The motor and leads at the back of a robot's moving head need an enclosure that continues the hood in front.

Datum: the hood's rear edge, on the centre line, at the beam's top face; y rearward, z up, in mm.

- The hood is 98 wide outside, and its top is at z = 84.
- The carriage, 94 wide, has M3 threads in both side edges at y = 15, z = 11 and 33.
- The motor reaches y = 85 and z = 80. Its mount, 62 wide, reaches y = 86 between z = 29 and 39.
- An arm 36 wide leaves rearward, between z = 3 and 6.
- The head slides along the beam at 500 mm/s and must not touch it.
- Through the rear: an air tube in a 14 mm grommet at x = -37.5, z = 23, and leads in a 22 mm grommet at x = 33, z = 64, both for 1.5 sheet.
- Through the left side: an M12 bulkhead fitting at y = 42, z = 23.
- It must lift off upward for service. 300 a year.

To lift off upward, the cover has to be open below as well as towards the hood. That leaves a top, two sides and a back, which fold from one blank of 1.5 mm DC01, the gauge that the grommets take. It is laser cut, folded, tumbled to break the edges and powder coated.

The outside is 98 mm wide with its top at z = 84, in line with the hood, behind a 0.3 mm seam. The back stands at y = 92, so its inner face clears the motor by 5.5 mm and the mount by 4.5 mm; the top clears the motor by 2.5 mm. The sides end 3 mm above the beam. The back ends at z = 7, 1 mm above the arm.

Two 3.4 mm holes a side meet the carriage's threads. The sides stand 0.5 mm off its edges, so the cover slides down freely. The fitting's hole is 12.2 mm.

CAD program (CadQuery, mm):

```python
"""Head cover. Closes the back of the hood above the beam, round the Z motor; its origin is on the centre line at the hood's front face and lower edge, so the brief's datum lies at y = 88, z = 146."""

import cadquery as cq

CLEARANCE = {3: 3.4, 4: 4.5, 5: 5.5, 6: 6.6, 8: 9.0}
ARM_T = 3
COVER_T = 1.5
SEAM = 0.3
BASE_D = 600
DECK_Z = 120
COLUMN_D = 100
COLUMN_H = 420
COLUMN_Y = BASE_D - COLUMN_D / 2
BEAM_H = 100
BEAM_Z = DECK_Z + COLUMN_H - BEAM_H / 2
CORE_FACE = -5
X_RAIL = dict(w=15, h=15, length=500, pitch=60, screw=4, sink=5.3, top=28, gap=4.3, bw=34, bl=61.4, along=26, across=26, thread=4, deep=5)
CARRIAGE_T = 8
CARRIAGE_Y = COLUMN_Y + CORE_FACE - X_RAIL["top"]
ARM_Z = 53
HEAD_COVER_SCREW_Z = (61, 83)
HOOD_W = 98
HOOD_Z = 394
HOOD_H = 230
HOOD_Y = 410
HOOD_D = 88
FITTING_AT = (540, 563)
FITTING_HOLE = 12.2
HEAD_COVER_Y, AIR_GROMMET_D, LEAD_GROMMET_AT, LEAD_GROMMET_D = 590, 14, (33, 604), 22
ELBOW_IN = 10

AIR_GROMMET_AT = (COVER_T + ELBOW_IN - HOOD_W / 2, FITTING_AT[1])

half, t, bend = HOOD_W / 2, COVER_T, 2 * COVER_T
back, low = HEAD_COVER_Y - HOOD_Y, BEAM_Z + ARM_Z - HOOD_Z
front = HOOD_D + SEAM

# roof and sides
cover = (
    cq.Workplane("XY", origin=(0, front, low))
    .box(HOOD_W, back - bend - front, HOOD_H - low, centered=(True, False, False))
    .edges("|Y and >Z")
    .fillet(bend)
    .faces("<Y or >Y or <Z")
    .shell(-t)
)

# bend from the roof into the back
rear_bend = (
    cq.Workplane("XY", origin=(0, back - 10, HOOD_H - 10))
    .box(HOOD_W - 2 * bend, 10, 10, centered=(True, False, False))
    .edges("|X and >Y and >Z")
    .fillet(bend)
    .faces("<X or >X or <Y or <Z")
    .shell(-t)
)

# back
back_low, back_high = low + ARM_T + 1, HOOD_H - bend - 0.8
back_plate = cq.Workplane("XY", origin=(0, back - t, back_low)).box(
    HOOD_W, t, back_high - back_low, centered=(True, False, False)
)
cover = cover.union(rear_bend).union(back_plate)

# screw holes through both sides
screw_y = CARRIAGE_Y - CARRIAGE_T / 2 - HOOD_Y
cover = cover.cut(
    cq.Workplane("YZ")
    .pushPoints([(screw_y, BEAM_Z + z - HOOD_Z) for z in HEAD_COVER_SCREW_Z])
    .circle(CLEARANCE[3] / 2)
    .extrude(half, both=True)
)

# grommet holes in the back
for (x, z), d in ((AIR_GROMMET_AT, AIR_GROMMET_D), (LEAD_GROMMET_AT, LEAD_GROMMET_D)):
    cover = cover.cut(
        cq.Workplane("XZ", origin=(x, back, z - HOOD_Z)).circle(d / 2).extrude(t)
    )

# fitting hole in the left side
cover = cover.cut(
    cq.Workplane("YZ", origin=(-half, FITTING_AT[0] - HOOD_Y, FITTING_AT[1] - HOOD_Z))
    .circle(FITTING_HOLE / 2)
    .extrude(t)
)

result = cover
```
